Lower half of a folding propeller's hub; 800 a year. Heights are from the motor bell's top, in mm.

The bell is flat to 22 from its axis, then slopes away. A 17.96 boss, 3 high, stands at its centre, with four M4 threads on a 22 mm square around it. These screws also pass through the 4 mm plate that closes the hub above.

Two blades turn on 8 mm pins, 37 either side of the axis. Each root is 14 thick, 31 wide and rounded to 16 radius about its pin, with a 1 mm washer, 26 across, on both faces. Below the root each pin has an M6 thread and a lock nut, 10 across flats and 7 high. The blades must fold 90° either way and stop there.

At 4,000 rpm a 0.1 kg blade, balanced 200 from the axis, pulls with about 3.5 kN. At full thrust it also lifts with 108 N, about 320 from the axis. Drive torque peaks at 8.6 N m. Outdoors, wet.

The blades' pull of 3.5 kN is shared with the plate above, so about 1.75 kN of it reaches each pivot here. Lift tips the root and adds to that: 108 N, 283 mm out from the pin, makes 30.6 N m, or 1.6 kN at seats 19 mm apart. That takes the blade as stiff; as it bends upward, its own pull eases this. The most is then 3.35 kN. An 8 mm seat, 3 mm deep, holds the pin. Allowing 0.7 mm for the pin's end clearance and chamfer, it bears at 3,350 / (8 x 2.3) = 182 MPa at most, which 6061-T6 carries, as it yields at about 275 MPa. Below the seat the hole is 6.6 mm for the M6 thread.

A 7 mm pedestal lifts the 4 mm pivot arms off the bell and makes room for the lock nuts. Between the blades a central block rises 16 mm, exactly a root and two washers, and sets the gap to the plate above. Its corners meet the blade roots at about 93 degrees either way, so it is also the folding stop.

An 18 mm reamed bore centres the holder on the boss; above that it opens to 22 mm. The four M4 screws stand 15.6 mm from the axis and pass 138 N each at peak torque. I mill it from a block in two set-ups, then anodise it.

The model, in CadQuery:

```python
"""Blade holder."""

import math
import cadquery as cq

SIDES = (-1, 1)  # left, right
CLEAR = {3: 3.4, 4: 4.5, 5: 5.5, 6: 6.6}  # ISO 273 medium
LEAD_IN = 0.5

SHAFT_HEAD_D = 18
SHAFT_HEAD_H = 3
HUB_SCREW = 11  # half the square of the four screws
PIVOT_X = 37
ROOT_R = 16
ROOT_T = 14
PEDESTAL_D, PEDESTAL_H, HUB_PLATE_T, BLOCK_HALF, HUB_POCKET = 42, 7, 4, 20.5, 22
WASHER_T = 1
PIN_SEAT = 3
PIN_D = 8
PIN_THREAD = 6
HOLDER_TOP = PEDESTAL_H + HUB_PLATE_T + ROOT_T + 2 * WASHER_T
PLATE_TOP = PEDESTAL_H + HUB_PLATE_T

PIVOTS = [(s * PIVOT_X, 0) for s in SIDES]


def hub_outline(plane):
    lean = math.asin((PEDESTAL_D / 2 - ROOT_R) / PIVOT_X)
    near_x, near_y = PEDESTAL_D / 2 * math.sin(lean), PEDESTAL_D / 2 * math.cos(lean)
    far_x, far_y = PIVOT_X + ROOT_R * math.sin(lean), ROOT_R * math.cos(lean)
    return (
        plane.moveTo(far_x, far_y)
        .lineTo(near_x, near_y)
        .threePointArc((0, PEDESTAL_D / 2), (-near_x, near_y))
        .lineTo(-far_x, far_y)
        .threePointArc((-PIVOT_X - ROOT_R, 0), (-far_x, -far_y))
        .lineTo(-near_x, -near_y)
        .threePointArc((0, -PEDESTAL_D / 2), (near_x, -near_y))
        .lineTo(far_x, -far_y)
        .threePointArc((PIVOT_X + ROOT_R, 0), (far_x, far_y))
        .close()
    )


plate_plane = cq.Workplane("XY", origin=(0, 0, PLATE_TOP))
top_plane = cq.Workplane("XY", origin=(0, 0, HOLDER_TOP))

holder = hub_outline(cq.Workplane("XY", origin=(0, 0, PEDESTAL_H))).extrude(HOLDER_TOP - PEDESTAL_H)

# the block's corners stop the folded blades
holder = holder.cut(
    plate_plane.pushPoints([(s * (BLOCK_HALF + 2 * PIVOT_X) / 2, 0) for s in SIDES])
    .rect(2 * PIVOT_X - BLOCK_HALF, PEDESTAL_D)
    .extrude(HOLDER_TOP - PLATE_TOP)
)
holder = holder.union(cq.Workplane("XY").circle(PEDESTAL_D / 2).extrude(PEDESTAL_H))

holder = (
    holder.copyWorkplane(top_plane)
    .cboreHole(SHAFT_HEAD_D, HUB_POCKET, HOLDER_TOP - SHAFT_HEAD_H - 1)
    .copyWorkplane(top_plane)
    .rarray(2 * HUB_SCREW, 2 * HUB_SCREW, 2, 2)
    .hole(CLEAR[4])
    .copyWorkplane(plate_plane)
    .pushPoints(PIVOTS)
    .cboreHole(CLEAR[PIN_THREAD], PIN_D, PIN_SEAT)
)
holder = holder.faces("<Z").edges(cq.selectors.RadiusNthSelector(1)).chamfer(LEAD_IN)

result = holder
```
